A camera window's wiper needs an arm that joins its hub to the blade, 150 a year, outdoors in rain and frost. Measured from the hub's axis and outward from the window's surround, the arm hinges on a 2 mm pin at 8 mm along and 12.5 out, in a slot 3.175 mm wide, and carries the blade on another 2 mm pin at 46 along and 10.2 out, in a yoke of the same width. A coil spring 5 mm across, with a 4 mm bore, pushes outward with 3.6 N at 8 mm behind the axis, where its end lies 10 mm out, and a jammed blade meets up to 0.4 N m from the drive.

The arm is a small flat lever. Behind the hinge the spring has 16 mm of leverage and the blade has 38 in front, so 3.6 N presses the blade on with 1.5 N.

I laser-cut it from 3.04 mm 5052 sheet, which runs in the 3.175 mm slots with little side play and needs no facing. The sideways load decides its strength. A jammed blade takes 0.4 N m / 46 mm = 8.7 N, and over the 38 mm to the hinge that gives 330 N mm. The pin hole leaves 2.9 of the arm's 5 mm height there, so the stress is about 74 MPa, well below yield.

The outline drops 2.3 mm toward the blade. Under the tail, a 2 mm peg reaches into the spring and keeps it centred without another part. The two pin holes are drilled to 2.1 mm after cutting, so the arm swings freely. The arm is powder coated black; the slots leave only 0.07 mm a side, so the coat has to be kept off the faces that run in them.

The part in build123d (millimetres):

```python
"""Wiper arm."""

import math
from collections import namedtuple
from functools import cache
from build123d import *

def tan(degrees):
    return math.tan(math.radians(degrees))


RIGHT = (1, 0, 0)
BACK = (0, 1, 0)
FORWARD = (0, -1, 0)
T30 = 3.04
PITCH = {2: 0.4, 3: 0.5, 4: 0.7, 5: 0.8, 6: 1, 8: 1.25, 16: 1}  # thread pitches by diameter; the one for M16 is a fine thread
WIPER_FROM = 20
WIPER_L = 72
Bore = namedtuple("Bore", "at into d depth kind counterbore sink", defaults=(None, 0))


def through(at, into, d, depth, counterbore=None, sink=0):
    return Bore(tuple(at), tuple(into), d, depth, "through", counterbore, sink)


def pilot(bore):
    """Diameter and full depth of the drilled hole under a blind hole."""
    if bore.kind == "blind tap":
        return round(bore.d - PITCH[bore.d] + 0.01, 1), bore.depth + math.ceil(2.5 * PITCH[bore.d] * 2) / 2
    return (bore.d - 0.2, bore.depth + 1) if bore.kind == "ream" else (bore.d, bore.depth)


def cut_holes(bores):
    """Drills the listed holes in the part that is being built."""
    tools = []
    for bore in bores:
        r, lead = bore.d / 2, -2
        if bore.counterbore:
            side = [(bore.counterbore[0] / 2, lead), (bore.counterbore[0] / 2, bore.counterbore[1]), (r, bore.counterbore[1])]
        elif bore.sink:
            side = [(bore.sink / 2, lead), (bore.sink / 2, 0), (r, bore.sink / 2 - r)]
        else:
            side = [(r, lead)]
        if bore.kind in ("through", "tap"):
            side += [(r, bore.depth + 0.6), (0, bore.depth + 0.6)]
        else:
            d, depth = pilot(bore)
            side += [(r, bore.depth), (d / 2, bore.depth)] * (d < bore.d) + [(d / 2, depth), (0, depth + d / 2 / tan(59))]
        section = Face(Wire.make_polygon([(0, 0, lead)] + [(x, 0, z) for x, z in side]))
        tools.append(Plane(origin=bore.at, z_dir=bore.into) * Solid.revolve(section, 360, Axis.Z))
    add(tools, mode=Mode.SUBTRACT)


def slab(sketch, low, high, plane=Plane.XY, mode=Mode.ADD, taper=0):
    """Extrudes a sketch between two heights over a plane."""
    extrude(plane.offset(low) * sketch, amount=abs(high - low), dir=plane.z_dir * (1 if high > low else -1), taper=taper, mode=mode)


def polygon(points):
    """A sketch through points (x, y) or (x, y, corner radius)."""
    with BuildSketch() as sketch:
        Polygon(*[p[:2] for p in points], align=None)
        for p in points:
            if len(p) > 2 and p[2]:
                fillet(sketch.vertices().sort_by_distance((*p[:2], 0))[0], p[2])
    return sketch.sketch


ALONG_Y = Plane(origin=(0, 0, 0), x_dir=RIGHT, z_dir=FORWARD)  # sketch in x and z; heights run toward the front
WIPER_PIN, ARM_HALF, ARM_TAIL = 2, 2.5, -12.5
ARM_HINGE, BLADE_PIVOT = (8, 12.5), ((WIPER_FROM + WIPER_L) / 2, 10.2)
SPRING_X = -8
SPRING_TOP = ARM_HINGE[1] - ARM_HALF
WIPER_ARM_HOLES = [through((x, -T30 / 2, z), BACK, WIPER_PIN + 0.1, T30) for x, z in (ARM_HINGE, BLADE_PIVOT)]


@cache
def make_wiper_arm():
    """A peg under its tail centres the spring."""
    (tip, z), top, knee = BLADE_PIVOT, ARM_HINGE[1] + ARM_HALF, WIPER_FROM
    peg = [(SPRING_X - 1, SPRING_TOP), (SPRING_X - 1, SPRING_TOP - 2), (SPRING_X + 1, SPRING_TOP - 2), (SPRING_X + 1, SPRING_TOP)]
    with BuildPart() as arm:
        slab(polygon([(ARM_TAIL, top, 1), (ARM_TAIL, SPRING_TOP), *peg, (knee, SPRING_TOP), (tip - 5, z - ARM_HALF), (tip + ARM_HALF, z - ARM_HALF, 2), (tip + ARM_HALF, z + ARM_HALF, 2), (knee, top)]),
             -T30 / 2, T30 / 2, ALONG_Y)
        cut_holes(WIPER_ARM_HOLES)
    return arm.part


result = make_wiper_arm()
```
